- The moving half of a drone arm's fold joint: it carries the arm's tube.
- Datum: arm axis, x = 0 over the pivot, outwards positive.
- Fixed half: flat face at x = -3; a fork with a 4.5 mm gap; a 3 mm pivot screw 5.5 mm below the axis; a tooth on top, 5 wide and 2.5 high.
- A 7 mm wave washer beside the pivot brakes the fold.
- Locking sleeve, 30 mm outside: M28 x 1 internal thread from x = 7.5 to 13, then a plain 28.2 mm mouth to x = 15. A 25.5 x 1.5 O-ring in that mouth must keep the sleeve from turning back.
- Arm tube: 18 mm outside, starting at x = 18, with a 2.6 mm hole in each side at x = 29.5.
- Motor leads run through.
- Loads: 3.5 N m open; 8.7 N m folded, on a stop 6 mm from the pivot.
- 2,000 a year, for outdoor use.

The thread, relief, flange and tube socket share one axis, so I turn them from 6061-T6 bar and mill the rest.

The tongue is the critical place. It is 4.4 mm thick, less a 0.5 mm recess that gives the washer room in the fork. The folded load puts 8.7 N m / 6 mm = 1.45 kN on 3.9 x 3 mm, or 124 MPa, below the 166 MPa I allow.

The male thread's crest is 27.92 mm and its pitch diameter is cut 0.15 mm small, which leaves room for anodising on crest and flanks. Behind it a 25.6 mm relief holds the O-ring; the sleeve's mouth leaves 1.3 mm for the 1.5 mm cord, a 13% squeeze. The flange starts at x = 15.3, so the sleeve tightens on the joint's faces and not on the flange.

The socket is 29 mm deep and 18.05 mm in bore. A 1 mm slit and two M2 screws in a lug close it on the tube. A tapped M2.5 hole in each side takes a set screw that keys the tube.

The model, in CadQuery:

```python
"""Outer hinge."""

import math

import cadquery as cq

ARM_D = 18
EDGE = 0.4                   # chamfers and lead-ins
M2_HOLE = 2.2
PIVOT_DROP, PIVOT_D, KNUCKLE = 5.5, 3, 3
BUTT_X = -KNUCKLE            # where the two halves meet
NECK_D = 20
FORK_GAP = 4.5
TONGUE_W = FORK_GAP - 0.1
WASHER_D = 7
WASHER_T = 0.5
WASHER_SEAT = WASHER_D + 0.2
TOOTH_W, TOOTH_H = 5, 2.5
NOTCH_W, NOTCH_H = TOOTH_W + 0.2, TOOTH_H + 0.3
WAY_R, WAY_FLAT = 8.5, 0.5
SILL_R, SILL_L, SILL_END = 1, 12.6, 1.5  # the rounded edge that the leads bend over
WAY_X1 = 11.5
BOSS_FLAT = -0.8
CUTTER_R = 1.6               # inside corners of milled faces
THREAD_X0 = 8.5
THREAD_X1 = 13.3
THREAD_CREST = 27.92
THREAD_LEAD = 0.7
RELIEF_D = 25.6
FLANGE_X0, FLANGE_X1, FLANGE_ROUND = 15.3, 17.5, 1
SOCKET_D, SOCKET_END = 21, 47
SOCKET_BORE, SOCKET_FLOOR = ARM_D + 0.05, 18
WIRE_BORE, WIRE_BORE_END = 16, 11
LUG_X0, LUG_X1, LUG_W, LUG_DROP = 33, 45, 6, 15.7
PINCH_XS, PINCH_DROP = (36, 42), 13.2
SLIT_W, SLIT_SAW, SLIT_X, SLIT_DROP = 1, 25, 32, 20.7  # the slit runs out in the saw's arc
TUBE_KEY_X = 29.5
SLEEVE_D = 30


def round_piece(points):
    """Round piece along x, from its half section."""
    return cq.Workplane("XY").polyline(points).close().revolve(360, (0, 0, 0), (1, 0, 0))


def wire_way():
    """The D-shaped way for the motor leads, above the pivot."""
    half = math.sqrt(WAY_R**2 - WAY_FLAT**2)
    return (
        cq.Workplane("YZ", origin=(BUTT_X, 0, 0))
        .moveTo(-half, WAY_FLAT)
        .lineTo(half, WAY_FLAT)
        .threePointArc((0, WAY_R), (-half, WAY_FLAT))
        .close()
        .extrude(WAY_X1 - BUTT_X)
        .edges("|X")
        .fillet(CUTTER_R)
    )


def sill_round():
    """What is taken off the wire way's floor at its mouth."""
    reach = SILL_END + SILL_R
    mid = SILL_R * math.sqrt(0.5)
    flare = (
        cq.Sketch()
        .segment((0, 0), (reach, 0))
        .arc((reach, 0), (reach - mid, mid - SILL_R), (SILL_END, -SILL_R))
        .segment((SILL_END, -SILL_R), (0, -SILL_R))
        .segment((0, -SILL_R), (0, 0))
        .assemble()
    )
    cut = cq.Workplane("XY")
    for side in (1, -1):
        end = cq.Plane(
            origin=(BUTT_X, -side * SILL_L / 2, WAY_FLAT + SILL_END),
            xDir=(0, 0, -side),
            normal=(0, side, 0),
        )
        cut = cut.add(cq.Workplane(end).placeSketch(flare).extrude(SILL_L))
        cut = cut.add(cq.Workplane(end).placeSketch(flare).revolve(180, (0, 0, 0), (0, 1, 0)))
    return cut.combine()


def boss():
    """The outer half's D-shaped boss with the tongue under it."""
    half = math.sqrt((NECK_D / 2) ** 2 - BOSS_FLAT**2)
    bottom = -PIVOT_DROP - KNUCKLE
    return (
        cq.Workplane("YZ", origin=(BUTT_X, 0, 0))
        .moveTo(-TONGUE_W / 2, bottom)
        .lineTo(TONGUE_W / 2, bottom)
        .lineTo(TONGUE_W / 2, BOSS_FLAT - CUTTER_R)
        .tangentArcPoint((CUTTER_R, CUTTER_R))
        .lineTo(half, BOSS_FLAT)
        .threePointArc((0, NECK_D / 2), (-half, BOSS_FLAT))
        .lineTo(-TONGUE_W / 2 - CUTTER_R, BOSS_FLAT)
        .tangentArcPoint((CUTTER_R, -CUTTER_R))
        .close()
        .extrude(THREAD_X0 - BUTT_X)
        .faces("<X")
        .edges("<Z")
        .fillet(KNUCKLE)
    )


def lug():
    """The tube socket with its pinch lug."""
    plane = cq.Workplane("YZ", origin=(LUG_X0, 0, 0))
    cheeks = plane.center(0, -LUG_DROP / 2).rect(LUG_W, LUG_DROP).extrude(LUG_X1 - LUG_X0)
    return (
        cq.Workplane("YZ", origin=(LUG_X0, 0, 0))
        .circle(SOCKET_D / 2)
        .extrude(LUG_X1 - LUG_X0)
        .union(cheeks)
        .edges("|X")
        .filter(lambda e: -SOCKET_D / 2 < e.Center().z < -SOCKET_D / 2 + 1)
        .fillet(CUTTER_R)
    )


crest = THREAD_CREST / 2
hinge = (
    round_piece([(THREAD_X0, 0), (THREAD_X0, crest - THREAD_LEAD), (THREAD_X0 + THREAD_LEAD, crest),
                 (THREAD_X1, crest), (THREAD_X1, RELIEF_D / 2), (FLANGE_X0, RELIEF_D / 2),
                 (FLANGE_X0, SLEEVE_D / 2 - EDGE), (FLANGE_X0 + EDGE, SLEEVE_D / 2),
                 (FLANGE_X1, SLEEVE_D / 2), (FLANGE_X1, SOCKET_D / 2),
                 (SOCKET_END - EDGE, SOCKET_D / 2), (SOCKET_END, SOCKET_D / 2 - EDGE), (SOCKET_END, 0)])
    .edges(cq.selectors.RadiusNthSelector(-1))
    .edges(">X")
    .fillet(FLANGE_ROUND)
    .union(boss())
    .union(lug())
)

# Socket for the 18 mm tube, and the way for the leads
socket = round_piece([(WIRE_BORE_END, 0), (WIRE_BORE_END, WIRE_BORE / 2), (SOCKET_FLOOR, WIRE_BORE / 2),
                      (SOCKET_FLOOR, SOCKET_BORE / 2), (SOCKET_END - EDGE, SOCKET_BORE / 2),
                      (SOCKET_END, SOCKET_BORE / 2 + EDGE), (SOCKET_END, 0)])
notch = cq.Workplane("XY", origin=(BUTT_X, 0, WAY_R / 2)).box(
    NOTCH_H, NOTCH_W, NECK_D, centered=(False, True, False)
)
slit = (
    cq.Workplane("XZ")
    .center(SLIT_X + SLIT_SAW, -SLIT_DROP)
    .slot2D(3 * SLIT_SAW, SLIT_SAW)
    .extrude(SLIT_W / 2, both=True)
)
hinge = hinge.cut(socket).cut(wire_way()).cut(sill_round()).cut(notch).cut(slit)

# Pivot, with the wave washer's recess, and M2.5 for the set screws
pivot = cq.Workplane("XZ").center(0, -PIVOT_DROP).circle(PIVOT_D / 2).extrude(SOCKET_D, both=True)
set_screws = cq.Workplane("XZ").center(TUBE_KEY_X, 0).circle(2.5 / 2).extrude(SOCKET_D, both=True)
washer_seat = (
    cq.Workplane("XZ")
    .workplane(offset=TONGUE_W / 2 - WASHER_T)
    .center(0, -PIVOT_DROP)
    .circle(WASHER_SEAT / 2)
    .extrude(NECK_D)
)
hinge = hinge.cut(pivot).cut(set_screws).cut(washer_seat)

# Pinch screws: clear in one cheek, tapped M2 in the other
pinch_points = [(x, -PINCH_DROP) for x in PINCH_XS]
clear = cq.Workplane("XZ").pushPoints(pinch_points).circle(M2_HOLE / 2).extrude(LUG_W)
tapped = cq.Workplane("XZ").pushPoints(pinch_points).circle(2 / 2).extrude(-LUG_W)
hinge = hinge.cut(clear).cut(tapped)

result = hinge
```
